A lobby robot's battery, 310 wide, 160 deep and 80 high and weighing 6.4 kg, needs a seat that locates it and lets a technician draw it out forward. From the pack's centre, the steel plate underneath reaches 87 mm forward and 17 mm back. It has M4 threads at 161.5 mm to each side and 52 mm forward, and M5 threads at 172 mm to each side, where a 26 mm wide hold-down strap is screwed through the seat. Two walls stand 87 mm behind the centre, and a scanner hangs over the way out, 101 mm above the plate. The robot brakes and climbs indoor ramps; 60 seats a year are needed.

The pack must stay put between two stops, yet leave under the scanner. A single 2 mm DC01 sheet does this: laser cut, with two lips folded up, then zinc plated.

On the 2 mm floor the pack's top is 82 mm above the plate, so it can rise 19 mm before it meets the scanner. The front lip stands 8 mm above the floor and is easily cleared. The rear lip stands 23 mm above it, more than the pack can be lifted, so it remains a stop. The lips are 165 mm apart inside, which gives the pack 2.5 mm at each end. The outside depth of 169 mm stays 2.5 mm clear of the walls.

Ears beside the pack take the screws. The M4 pair lies toward the front, within reach. The floor's rear overhangs the plate by 67 mm, but the pack's centre of mass is 17 mm inside the plate's edge.

CAD program (build123d, mm):

```python
"""Battery tray. With the cover of the robot's base off, the pack is lifted over the low front lip and drawn out forward under the scanner."""

from build123d import *

CLEAR = {3: 3.4, 4: 4.5, 5: 5.5, 6: 6.6, 8: 9, 10: 10.5}
BATTERY = (310, 160, 80)
TRAY_T = 2
TRAY_LIPS = (10, 25)
TRAY_SCREWS = (161.5, -52)
STRAP_W = 26
STRAP_SCREW = 172
SHEET, BEND_R = 4, 4
HANGING = (Align.CENTER, Align.CENTER, Align.MAX)


def top(z):
    return Plane.XY.offset(z)


def holes(plane, spots, d, depth, mode=Mode.SUBTRACT):
    """Round holes into a face of the part being built; with Mode.ADD, bosses."""
    with Locations(plane), Locations(*spots):
        Cylinder(d / 2, depth, align=HANGING, mode=mode)


def prism(outline, plane, start, end):
    """An outline drawn on a plane, run from start to end along its normal."""
    return Solid.extrude(plane.offset(start) * outline, plane.z_dir * (end - start))


def rounded(points, radii=()):
    """A polygon with its corners rounded."""
    outline = Face(Wire.make_polygon(points))
    for point, radius in zip(points, radii):
        if radius:
            outline = outline.fillet_2d(radius, [outline.vertices().sort_by_distance((*point, 0))[0]])
    return outline


def bent(points, thickness=SHEET, radius=BEND_R):
    """The section of a bent strip: the points run along one face, and the metal lies to their left."""
    spots = [Vector(*p) for p in points]
    lefts = [Vector(0, 0, 1).cross(b - a).normalized() for a, b in zip(spots, spots[1:])]
    pairs = list(zip(lefts[:1] + lefts, lefts + lefts[-1:]))
    other = [p + (a + b) * (thickness / (1 + a.dot(b))) for p, (a, b) in zip(spots, pairs)]
    turns = [a.cross(b).Z for a, b in pairs]
    near = [0 if abs(t) < 1e-6 else radius + thickness * (t > 0) for t in turns]
    far = [0 if abs(t) < 1e-6 else radius + thickness * (t < 0) for t in turns]
    return rounded([(p.X, p.Y) for p in spots + other[::-1]], near + far[::-1])


def battery_screws(x, y=0):
    return [(-x, y), (x, y)]


half, (x, y) = BATTERY[1] / 2 + TRAY_T + 2.5, TRAY_SCREWS
with BuildPart() as tray:
    add(prism(bent([(-half, TRAY_LIPS[0]), (-half, 0), (half, 0), (half, TRAY_LIPS[1])], TRAY_T, TRAY_T), Plane.YZ, -BATTERY[0] / 2, BATTERY[0] / 2))
    with BuildSketch():
        RectangleRounded(2 * STRAP_SCREW + 18, STRAP_W, 3)
        with Locations((0, y)):
            RectangleRounded(2 * x + 11, 16, 3)
    extrude(amount=TRAY_T)
    holes(top(TRAY_T), battery_screws(STRAP_SCREW), CLEAR[5], TRAY_T)
    holes(top(TRAY_T), battery_screws(x, y), CLEAR[4], TRAY_T)

result = tray.part
```
